At the front left corner of a robot's ABS shell, an ultrasonic sensor must look straight ahead from a shoulder that is curved and leans backward; a holder is wanted that closes the gap between sensor and shoulder neatly, 200 times a year. Take the centre of the holder's front face as datum, 158 mm left of the robot's middle and 328 mm above the floor: the sensor, 23 mm across and 26 mm deep with a 16 mm rear end, sits in a ribbed rubber sleeve for a 27 mm bore, 20 mm deep, and its cable leaves straight back through a 34 mm hole on the same axis in the 3 mm wall. The shoulder's surface is supplied as a solid, the holder is wiped with disinfectant, and it carries only the sensor's 14 g.

The difficult face is the one against the shoulder, since it is curved and meets the sensor's axis at a slant. I print the pod in PA12 powder, which copies that face without a tool at 200 a year, and paint it white for wiping.

The head is 40 mm across with its front edge rounded to 4 mm. Behind, it flares to 56 mm at a depth of 27 mm, where it runs out into the shell at the top. On the outer upper side the shell curves away to a depth of nearly 34 mm, so there the foot goes on straight at 56 mm for up to 7 mm and meets the shell at a visible edge. The supplied surface, moved out by 0.1 mm for glue, trims the foot.

A spigot of 33.6 mm stands in the 34 mm hole and centres the pod while the glue sets. It ends 35 mm behind the front face.

The bore is 27 mm for the first 20 mm, to suit the sleeve, then narrows to 20 mm. The step stops the sleeve, and the sensor's 16 mm rear end and cable pass through. The spigot keeps a 3.3 mm wall round the sleeve.

CAD program (build123d, mm):

```python
"""Left sensor pod. Its flared foot is saddled on the shoulder, and its spigot stands in the wall.

The origin is the centre of the front face; z points forward out of it, and y up. The shell's solid is built with z up from the floor, then turned to suit.
"""

import functools
import math
from build123d import *

TYRE_D = 170
AXLE_Y = 215
AXLE_Z = TYRE_D / 2
SKIRT_Z = 54
SILL_Z = 72
PLINTH_Z = 394
FLANK_X, TAIL_Y, BASE_DRAFT = 210, 311, 3
FLARE = 27
FLARE_R = (92, 122)
POD_X, POD_Y, POD_Z, POD_D, POD_EDGE, SONAR_D = 158, -289, 328, 40, 4, 27
POD_BLEND = [(20.5, -12), (23, -19), (28, -27)]  # radius and depth where a pod flares into the shoulder
POD_LENGTH, POD_BORE, POD_HOLE, SONAR_DEPTH = 35, 20, 34, 20
GLUE = 0.1


def flank(z):
    return FLANK_X - (z - SILL_Z) * math.tan(math.radians(BASE_DRAFT))


def tail(z):
    return TAIL_Y - (z - SILL_Z) * math.tan(math.radians(BASE_DRAFT))


def wall_row(z0, z1, nose, bow):
    return (z0, z1, flank(z0), flank(z1), nose, bow, tail(z1), 34)


BUMPER_ROWS = [wall_row(SKIRT_Z, SKIRT_Z, -318, 7), wall_row(150, 150, -311, 8), wall_row(190, 190, -305, 10), wall_row(206, 206, -301, 11), wall_row(254, 254, -298.5, 11)]
SHOULDER_ROWS = [wall_row(299, 350, -296, 11), (380, 380, 183, 187, -257, 8, 290, 34), (382, 382, 149, 149, -244, 0, 277, 41), (PLINTH_Z, PLINTH_Z, 144, 144, -240, 0, 272, 38), (PLINTH_Z, PLINTH_Z, 134, 134, -230, 0, 262, 28)]
SHOULDER_BLENDS = [(0.12, 0.08), (0.22, 0.5), (0.25, 0.3), (0.5, 0.55)]  # shares of the walls below and above each crease
RING_SEAMS = [0, 4, 14, 24, 33, 43, 51, 63, 71, 81, 90, 100, 110]
DOWN = (Align.CENTER, Align.CENTER, Align.MAX)
POD_FACE = Plane((POD_X, POD_Y, POD_Z), (1, 0, 0), (0, -1, 0))


def mix(p, q, share):
    return [a + (b - a) * share for a, b in zip(p, q)]


def eased(rows, step):
    """Rows at even steps along the given ones, each crease rounded over one step."""
    fine = [rows[0]]
    for p, q in zip(rows, rows[1:]):
        count = round((q[0] - p[0]) / step)
        fine += [mix(p, q, k / count) for k in range(1, count + 1)]
    return [fine[0], *(mix(b, mix(a, c, 0.5), 0.5) for a, b, c in zip(fine, fine[1:], fine[2:])), fine[-1]]


def flare(y, z):
    """How far a wheel arch swells out of the flank."""
    share = (FLARE_R[1] - math.hypot(abs(y) - AXLE_Y, max(z - AXLE_Z, 0))) / (FLARE_R[1] - FLARE_R[0])
    share = min(max(share, 0), 1)
    return FLARE * share * share * (3 - 2 * share)


def base_ring(z0, z1, x0, x1, nose, bow, rear, r):
    """Points round the base at one row, from the middle of the nose."""
    quarter = [math.radians(a) for a in range(0, 91, 18)]
    half = [((x0 - r) * k / 6, nose) for k in range(6)]
    half += [(x0 - r + r * math.sin(a), nose + r - r * math.cos(a)) for a in quarter]
    half += [mix((x0, nose + r), (x1, rear - r), k / 35) for k in range(1, 35)]
    half += [(x1 - r + r * math.cos(a), rear - r + r * math.sin(a)) for a in quarter]
    half += [((x1 - r) * k / 6, rear) for k in range(5, -1, -1)]
    points = []
    for x, y in half:
        along = (y - nose) / (rear - nose)
        y += bow * (x / x0) ** 2 * max(1 - 4 * along, 0)
        z = z0 + (z1 - z0) * along
        points.append(Vector(x + flare(y, z) * min(x / (x0 - r), 1) ** 2, y, z))
    return points + [Vector(-p.X, p.Y, p.Z) for p in points[-2:0:-1]]


def base_section(row, below, above, inset, knots):
    """The base's outline at one row, inset square to the wall that runs from below to above."""
    ring, below, above = base_ring(*row), base_ring(*below), base_ring(*above)
    ways = [(b - a).normalized() for a, b in zip(ring[-1:] + ring, ring[1:] + ring[:1])]
    points = [p - way.cross(q - o).normalized() * inset for p, way, o, q in zip(ring, ways, below, above)]
    if row[0] in (SKIRT_Z, PLINTH_Z):
        points = [Vector(p.X, p.Y, row[0] - inset) for p in points]
    points.append(points[0])
    spans = zip(RING_SEAMS, RING_SEAMS[1:] + [len(ring)])
    return Wire([Edge.make_spline(points[a : b + 1], parameters=knots[a : b + 1]) for a, b in spans])


@functools.cache
def base_form(inset):
    """The base as one solid: a smooth bumper with its arches, then straight walls between blended creases."""
    ring, knots = base_ring(*BUMPER_ROWS[-1]), [0]
    for a, b in zip(ring, ring[1:] + ring[:1]):
        knots.append(knots[-1] + (b - a).length)
    rows = eased(BUMPER_ROWS, 8)
    wires = [base_section(row, rows[max(k - 1, 0)], rows[min(k + 1, len(rows) - 1)], inset, knots) for k, row in enumerate(rows)]
    lofts, foot, top = [wires[::-1]], wires[0], wires[-1]
    rows = [BUMPER_ROWS[-1], *SHOULDER_ROWS]
    for below, row, above, blend in zip(rows, rows[1:], rows[2:], SHOULDER_BLENDS):
        start, end = mix(row, below, blend[0]), mix(row, above, blend[1])
        spots = [(start, below, row), (mix(row, mix(start, end, 0.5), 0.5), start, end), (end, row, above)]
        wires = [base_section(*spot, inset, knots) for spot in spots]
        lofts += [[wires[0], top], wires[::-1]]
        top = wires[-1]
    return Solid(Shell([Face(foot), *(face for wires in lofts for face in Shell.make_loft(wires).faces()), Face(top)])).fix()


def base_behind(face, inset, shift):
    """The base's solid as a piece on that face sees it, shifted outward for the glue."""
    return Pos(0, 0, shift) * face.location.inverse() * base_form(inset)


left = True

r = POD_D / 2
with BuildPart() as pod:
    with BuildSketch(Plane.XZ):
        with BuildLine():
            Line((0, 0), (r - POD_EDGE, 0))
            RadiusArc((r - POD_EDGE, 0), (r, -POD_EDGE), POD_EDGE)
            Spline((r, -POD_EDGE), *POD_BLEND)
            Polyline(POD_BLEND[-1], (POD_BLEND[-1][0], -2 * POD_LENGTH), (0, -2 * POD_LENGTH), (0, 0))
        make_face()
    revolve(axis=Axis.Z)
    add(base_behind(POD_FACE, 0, GLUE), mode=Mode.SUBTRACT, clean=False)
    Cylinder(POD_HOLE / 2 - 0.2, POD_LENGTH, align=DOWN)
    Cylinder(SONAR_D / 2, SONAR_DEPTH, align=DOWN, mode=Mode.SUBTRACT)
    Cylinder(POD_BORE / 2, POD_LENGTH, align=DOWN, mode=Mode.SUBTRACT)

result = pod.part if left else mirror(pod.part, Plane.YZ)
```
